In a wafer elevator, a bearing housing is bolted to the back of the column and holds the foot of the ball screw. The screw must stand directly under its nut, but the sizes of column, guides and housing add up differently in each unit. The gap between housing and column is therefore measured at assembly, between 0.3 and 0.8 mm, and this part fills it.

Both faces are flat. The housing's face is 64 mm wide and 21 mm high. On its horizontal centre line, measured from the middle, two 6 mm pins stand at ±15 mm and two M6 screws pass at ±24 mm. The pins run on into the column and do the locating.

The screw's thrust, up to 530 N, acts 19 mm behind the column and tries to tip the housing on its edge. The air is clean and at 23 °C. One is fitted per unit, 150 units a year.

Sheet comes in accurate thicknesses, so the fitter picks the one that matches the measured gap and nothing is machined to fit. The nominal shim is 0.5 mm, and the same outline is cut from sheet between 0.3 and 0.8 mm.

It covers the housing's whole 64 × 21 mm face. Loose washers round the screws would support the housing only near its centre line, and the thrust would rock it. A full plate keeps the 10.5 mm from screw to edge as the lever that resists tipping.

All four holes are 6.6 mm. That clears the M6 screws and leaves 0.3 mm round the pins, so the shim hangs on them during assembly without disturbing their fit. Between neighbouring holes 2.4 mm of metal remains.

It is laser-cut from 304 stainless, which needs no coating that would alter its thickness. Tumbling takes off the burrs, which would otherwise hold the faces apart. The corners have a 1 mm radius.

The part in build123d (millimetres):

```python
"""Housing shim."""

import math
from typing import NamedTuple
from build123d import *

UP, DOWN, LEFT, RIGHT, FRONT, BACK = (0, 0, 1), (0, 0, -1), (-1, 0, 0), (1, 0, 0), (0, -1, 0), (0, 1, 0)
SIDES = (-1, 1)
CLEARANCE = {3: 3.4, 4: 4.5, 5: 5.5, 6: 6.6}
WASHER = {3: (7, 3.2, 0.5), 4: (9, 4.3, 0.8), 5: (10, 5.3, 1)}  # ISO 7089: outside, bore, thickness
toothed_t = 0.4
stroke = 260
thin_sheet, sheet = 1, 1.5
fine_r = 1
base_w, base_t = 205, 12
prong_out = 57
column_y = 71
column_t = 15
column_top = 435
column_back = column_y + column_t
ear_z = 406
column_rib_x, column_rib_t, column_rib_d = 64, 12, 54
column_side, rear_y = column_rib_x + column_rib_t / 2, column_back + column_rib_d
top_plate_t = 12
top_plate_float = 0.8  # each way on its screws, to set the ball screw parallel to the rails
column_mid = column_y + column_t / 2
column_screw_x, column_screw_ys, column_screw_zs = 38, (100, 128), range(40, 401, 120)
top_screw_x, top_screw_y = 45, 120
rail_x, block_holes = 77.5, 20
rail_l = 420
rail_z = 14
rail_end = 10
rail_pitch = 25
rail_grip = 3.5
shoulder = 2
rail_y = column_y + shoulder
block_zs = (315, 395)
axis_y = 105
housing_w = 64
housing_z = 66
housing_h = 21
shim_t = 0.5  # in front of the housing; picked from 0.3 to 0.8 at assembly, to bring the screw's foot under the nut
housing_front = column_back + shim_t
housing_d = 2 * (axis_y - housing_front)
housing_screw_x, housing_grip, housing_dowel_x = 24, 24, 15
cap_t = 4
cap_circle = 29
cap_gap = 0.7  # under the flange, so that the spigot clamps two outer rings that are each 0.25 under size
nut_z = 376
flange_t = 10
flange_circle = 32
nut_bracket_screw_x, nut_bracket_screw_zs = 15, (386, 402)
brake_h = 14
brake_circle = 42
brake_z = column_top + top_plate_t
dust_cap_h = 25
dust_cap_circle = 58
motor_y = 18
stand_w = 78
stand_d = 46
stand_top = 116
motor_plate_t = 5
leg_t = 8
foot_t = 6
leg_x, motor_plate_z = (stand_w - leg_t) / 2, stand_top - motor_plate_t
foot_screw_x, stand_screw_y = 44, 16.5
stand_front = motor_y - stand_d / 2
stand_cover_zs = (34, 100)
liner_screw_x = 76
liner_screw_ys = (14, 32)
neck_h = 11
motor_z = stand_top + neck_h
motor_circle = 22
shaft_block_screw_y = 14
shaft_block_screw_z = 70
well_z = 83
retainer_screw_x = 13
frame_w, frame_t, frame_y, frame_top = 190, 15, 45, 765
frame_back, frame_mid = frame_y + frame_t, frame_y + frame_t / 2
frame_rib_screw_zs = range(355, 736, 95)
shield_x = 67.5
shield_zs = (432, 565, 698)
flag_z = 338
flag_h = 28
flag_screw_zs = (368, 392)
sub_plate_screw_xs = (69, 87)
sub_plate_screw_y = 30
level_r = 114
level_angles = (270, 30, 150)
level_l = 35
level_head = 6.4
pull_sunk = 5  # a pull screw inside each levelling screw draws the platform onto it
seat_floor = 2
platform_t = 8
platform_z = 790
platform_top = platform_z + platform_t
apron_screw_x, apron_screw_ys = 98, (0, 92)
guide_h = 10
h_bar_w = 5
groove_play = 0.05
groove_adjust, guide_adjust = 0.5, 0.75  # each way
guide_front_screw, guide_rear_screw, guide_front_grip = (79, -12), (80, 12), 5
groove_w = h_bar_w + groove_play
centre_screw_x, centre_screw_y, centre_grip = 18, 6, 3.5  # y: from the groove's flank
centre_recess = 1.5
button_x = 35
holder_h = 23
holder_screw_y = 13
sensor_t = 7
sensor_holes = 19
sensor_hole_y = 11.5
beam_x, beam_y = (frame_w + sheet) / 2, 94
limit_trip = 1.5  # the limits trip this far beyond the stroke
home_z, bottom_z = flag_z + flag_h, flag_z - stroke
travel_beams = [(-1, home_z, 0), (1, home_z, limit_trip), (1, bottom_z, -limit_trip)]  # side, height, setting: home, upper limit, lower limit
ledge_t = 5
ledge_screws = (12.5, 20.5)
bar_x = 147
bar_y = 127.5
bar_w = 20
bar_z1 = 762
standoff_zs = (319, 399)
top_block_h = 43
top_block_screw_y = 6
ear_screw_y = 79
skirt_screw_ys, skirt_screw_z = (36, ear_screw_y), 7
rear_cover_zs = (40, 230, 420)
bracket_w = 2 * (prong_out + sheet)
bracket_y = -22
opening_zs = ((33, 93), (115, 187))
bracket_screw_ys = (-14, -3)
amplifier_z = 222.5
amplifier_holes = (-2, 16)
post_y = -14
post_z = 120
post_l = 31.5
post_end = bracket_w / 2 + post_l
p_clip_t = 2
lug_x = -60
lug_y = 26
lug_t = 0.8
table_lug_x, table_lug_y = 8, 146
small_ferrite_d = 19
case_rounding = 0.4
front_ferrite_y = -122
tie_ear_y = 9
tie_ear_t = 2
board_t = 1.6
board_holes = 90
guard_t = 2
pillar_l = 15
board_z = 15  # the height of its feet
board_x, board_reach, board_turn = 4, 55, 39  # reach: from the sill that it lies on to its middle
board_top = board_z + board_t
guard_z = board_top + pillar_l
board_earth = (17, -14)
centre_bars_at = [Pos(0, axis_y + s * groove_w / 2, platform_top) * Rot(Z=90 - 90 * s) for s in SIDES]
earth_at = Pos(lug_x, lug_y, base_t) * Rot(Z=-90)
table_earth_at = Pos(table_lug_x, table_lug_y, platform_z) * Rot(X=180)
bracket_tie_at = Pos(-bracket_w / 2, post_y + tie_ear_y, post_z) * Rot(Y=-90)
bracket_nut_at = bracket_tie_at * Pos(0, -tie_ear_y, -sheet) * Rot(X=180)
sill_z, case_r = opening_zs[0][0], case_rounding * small_ferrite_d
board_run, board_rise = bracket_y - (front_ferrite_y - small_ferrite_d / 2 + case_r), sill_z - (small_ferrite_d - case_r)
board_lean = math.degrees(math.atan2(board_rise, board_run) - math.asin(case_r / math.hypot(board_run, board_rise)))
board_at = Pos(board_x, bracket_y, sill_z) * Rot(X=board_lean) * Pos(0, -board_reach, -board_z) * Rot(Z=board_turn)
board_earth_at = board_at * Pos(*board_earth, board_z) * Rot(X=180)
board_nut_at = board_earth_at * Pos(Z=2 * lug_t + toothed_t)


def facing(point, way):
    """A place whose z axis points along way."""
    return Location(Plane(origin=point, z_dir=way))


def circle_of(y, z, diameter, angles):
    return [(diameter / 2 * math.cos(math.radians(a)), y + diameter / 2 * math.sin(math.radians(a)), z) for a in angles]


def row(way, points):
    return [facing(p, way) for p in points]


def pairs(way, points):
    """Each point and its mirror image across x = 0, the left ones first."""
    return [facing((s * x, y, z), (s * way[0], way[1], way[2])) for s in SIDES for x, y, z in points]


class Screws(NamedTuple):
    """A screwed joint. The places lie on the tapped face and point toward the heads; grip lies under a head, sunk is its counterbore.
    With adjust, the holes let the piece be set so far each way."""
    standard: str
    m: int
    length: int
    places: list
    grip: float
    sunk: float = 0
    adjust: float = 0

    @property
    def clearance(self):
        return self.m + 2 * self.adjust if self.adjust else CLEARANCE[self.m]

    @property
    def heads(self):
        return [place * Pos(Z=self.grip) for place in self.places]


CAP, BUTTON = "ISO4762", "ISO7380"
DIAGONALS = (45, 135, 225, 315)
rail_holes = range(rail_end, rail_l, rail_pitch)
block_pattern = [(u * block_holes / 2, v * block_holes / 2) for u in SIDES for v in SIDES]
board_pattern = [(u * board_holes / 2, v * board_holes / 2) for u in SIDES for v in SIDES]
travel_sensors_at = [Pos(s * beam_x, beam_y, z + setting - sensor_t / 2) for s, z, setting in travel_beams]
seats_at = [Pos(p) for p in circle_of(axis_y, platform_z, 2 * level_r, level_angles)]
post_at = Pos(bracket_w / 2, post_y, post_z) * Rot(Y=90)
screws = {
    "Column screw": Screws(CAP, 5, 16, pairs(DOWN, [(column_screw_x, column_mid, base_t), *[(column_rib_x, y, base_t) for y in (column_mid, *column_screw_ys)]]), 6, 6),
    "Column rib screw": Screws(CAP, 5, 20, pairs(FRONT, [(column_rib_x, column_back, z) for z in column_screw_zs]), 9, 6),
    "Top plate screw": Screws(CAP, 5, 25, pairs(UP, [(top_screw_x, column_mid, column_top), (column_rib_x, top_screw_y, column_top)]),
                              top_plate_t + WASHER[5][2], adjust=top_plate_float),
    "Rail screw": Screws(CAP, 3, 10, pairs(FRONT, [(rail_x, rail_y, rail_z + z) for z in rail_holes]), rail_grip),
    "Housing screw": Screws(CAP, 6, 35, pairs(BACK, [(housing_screw_x, column_back, housing_z + housing_h / 2)]), housing_grip, shim_t + housing_d - housing_grip),
    "Cap screw": Screws(CAP, 3, 10, row(UP, circle_of(axis_y, housing_z + housing_h, cap_circle, DIAGONALS)), cap_gap + cap_t),
    "Dust cap screw": Screws(CAP, 3, 30, row(UP, circle_of(axis_y, brake_z, dust_cap_circle, DIAGONALS)), dust_cap_h),
    "Ball nut screw": Screws(CAP, 4, 20, row(DOWN, circle_of(axis_y, nut_z, flange_circle, (30, 150, 210, 330))), flange_t),
    "Brake screw": Screws(CAP, 3, 20, row(UP, circle_of(axis_y, brake_z, brake_circle, (30, 150, 270))), brake_h),
    "Foot screw": Screws(CAP, 4, 16, pairs(UP, [(foot_screw_x, motor_y + s * stand_screw_y, base_t) for s in SIDES]), foot_t + WASHER[4][2]),
    "Shaft block screw": Screws(CAP, 4, 12, pairs(RIGHT, [(leg_x - leg_t / 2, motor_y + s * shaft_block_screw_y, shaft_block_screw_z) for s in SIDES]), 3.5, 4.5),
    "Retainer screw": Screws(BUTTON, 3, 8, pairs(UP, [(retainer_screw_x, motor_y, well_z)]), sheet),
    "Motor plate screw": Screws(CAP, 3, 10, pairs(UP, [(leg_x, motor_y + s * stand_screw_y, motor_plate_z) for s in SIDES]), motor_plate_t + WASHER[3][2]),
    "Motor screw": Screws(CAP, 3, 20, row(DOWN, circle_of(motor_y, motor_z, motor_circle, DIAGONALS)), neck_h + motor_plate_t),
    "Stand cover screw": Screws(BUTTON, 3, 6, pairs(FRONT, [(leg_x, stand_front, z) for z in stand_cover_zs]), thin_sheet),
    "Liner screw": Screws(BUTTON, 3, 8, pairs(UP, [(liner_screw_x, y, base_t) for y in liner_screw_ys]), thin_sheet),
    "Guide block screw": Screws(CAP, 3, 14, pairs(FRONT, [(rail_x + u, frame_back, z + v) for z in block_zs for u, v in block_pattern]), 11, 4),
    "Nut bracket screw": Screws(CAP, 4, 20, pairs(FRONT, [(nut_bracket_screw_x, frame_back, z) for z in nut_bracket_screw_zs]), 10.5, 4.5),
    "Frame rib screw": Screws(CAP, 4, 20, pairs(BACK, [(rail_x, frame_y, z) for z in frame_rib_screw_zs]), 10.5, 4.5),
    "Shield screw": Screws(BUTTON, 3, 8, pairs(BACK, [(shield_x, frame_back, z) for z in shield_zs]), thin_sheet),
    "Flag screw": Screws(CAP, 4, 8, pairs(RIGHT, [(frame_w / 2, frame_mid, z) for z in flag_screw_zs]), sheet),
    "Sub-plate screw": Screws(CAP, 5, 16, pairs(UP, [*[(x, frame_mid, frame_top) for x in sub_plate_screw_xs], (rail_x, sub_plate_screw_y, frame_top)]), 6, 6),
    "Pull screw": Screws(CAP, 4, 45, row(DOWN, [at.position for at in seats_at]), seat_floor + level_l + level_head - pull_sunk, pull_sunk),
    "Apron screw": Screws(BUTTON, 4, 8, pairs(DOWN, [(apron_screw_x, y, platform_z) for y in apron_screw_ys]), thin_sheet),
    "Guide front screw": Screws(CAP, 4, 12, pairs(UP, [(*guide_front_screw, platform_top)]), guide_front_grip + WASHER[4][2], adjust=guide_adjust),
    "Guide rear screw": Screws(BUTTON, 4, 18, pairs(UP, [(*guide_rear_screw, platform_top)]), guide_h + WASHER[4][2], adjust=guide_adjust),
    "Centre bar screw": Screws(BUTTON, 3, 12, [at * Pos(s * centre_screw_x, centre_screw_y, -centre_recess) for at in centre_bars_at for s in SIDES],
                               centre_recess + centre_grip + WASHER[3][2], adjust=groove_adjust),
    "Holder screw": Screws(CAP, 3, 20, row(DOWN, [(button_x + s * sensor_holes / 2, axis_y - holder_screw_y, platform_z) for s in SIDES]), 14, holder_h - 14),
    "Presence sensor screw": Screws(CAP, 3, 12, row(DOWN, [(button_x + s * sensor_holes / 2, axis_y + sensor_hole_y, platform_z - holder_h) for s in SIDES]), sensor_t),
    "Travel sensor screw": Screws(CAP, 3, 12, [at * Pos(s * sensor_holes / 2, sensor_hole_y) for at in travel_sensors_at for s in SIDES], sensor_t),
    "Sensor bracket screw": Screws(CAP, 3, 12, [facing((s * column_side, beam_y + sensor_hole_y, z - sensor_t / 2 - drop), (s, 0, 0))
                                                for s, z, _ in travel_beams for drop in ledge_screws], ledge_t),
    "Side bar screw": Screws(CAP, 6, 25, pairs(RIGHT, [(bar_x - bar_w / 2, bar_y, z) for z in standoff_zs]), 13, 7),
    "Top block screw": Screws(CAP, 4, 40, pairs(UP, [(bar_x, bar_y + s * top_block_screw_y, bar_z1) for s in SIDES]), 30, top_block_h - 30),
    "Front cover screw": Screws(BUTTON, 3, 8, pairs(RIGHT, [(base_w / 2, ear_screw_y, ear_z), *[(base_w / 2, y, skirt_screw_z) for y in skirt_screw_ys]]), sheet),
    "Rear cover screw": Screws(BUTTON, 3, 6, pairs(BACK, [(column_rib_x, rear_y, z) for z in rear_cover_zs]), thin_sheet),
    "Board bracket screw": Screws(CAP, 3, 8, pairs(RIGHT, [(prong_out, y, base_t / 2) for y in bracket_screw_ys]), sheet),
    "Amplifier screw": Screws(BUTTON, 3, 8, row(BACK, [(x, bracket_y, amplifier_z) for x in amplifier_holes]), sheet),
    "Cord post screw": Screws(BUTTON, 3, 8, row(LEFT, [post_at.position]), sheet),
    "Cord clip screw": Screws(BUTTON, 3, 8, row(RIGHT, [(post_end, post_y, post_z)]), p_clip_t),
    "Bracket tie screw": Screws(BUTTON, 3, 8, [bracket_nut_at * Rot(X=180)], sheet + tie_ear_t),
    "Earth screw": Screws(CAP, 3, 8, [earth_at], toothed_t + lug_t),  # its seat and thread are masked in anodising
    "Table earth screw": Screws(CAP, 3, 8, [table_earth_at], toothed_t + lug_t),  # masked likewise
    "Board earth screw": Screws(BUTTON, 3, 8, [board_nut_at * Rot(X=180)], board_t + 2 * lug_t + toothed_t),
    "Board screw": Screws(BUTTON, 3, 6, [board_at * Pos(x, y) * Rot(X=180) for x, y in board_pattern], 0),  # kept in its feet while the board is off the bracket
    "Guard screw": Screws(BUTTON, 3, 6, [board_at * Pos(x, y, guard_z) for x, y in board_pattern], guard_t),
}

with BuildPart() as part:
    with BuildSketch(Plane.XZ):
        RectangleRounded(housing_w, housing_h, fine_r)
        with Locations([(s * x, 0) for s in SIDES for x in (housing_screw_x, housing_dowel_x)]):
            Circle(screws["Housing screw"].clearance / 2, mode=Mode.SUBTRACT)
    extrude(amount=-shim_t)

result = part.part
```
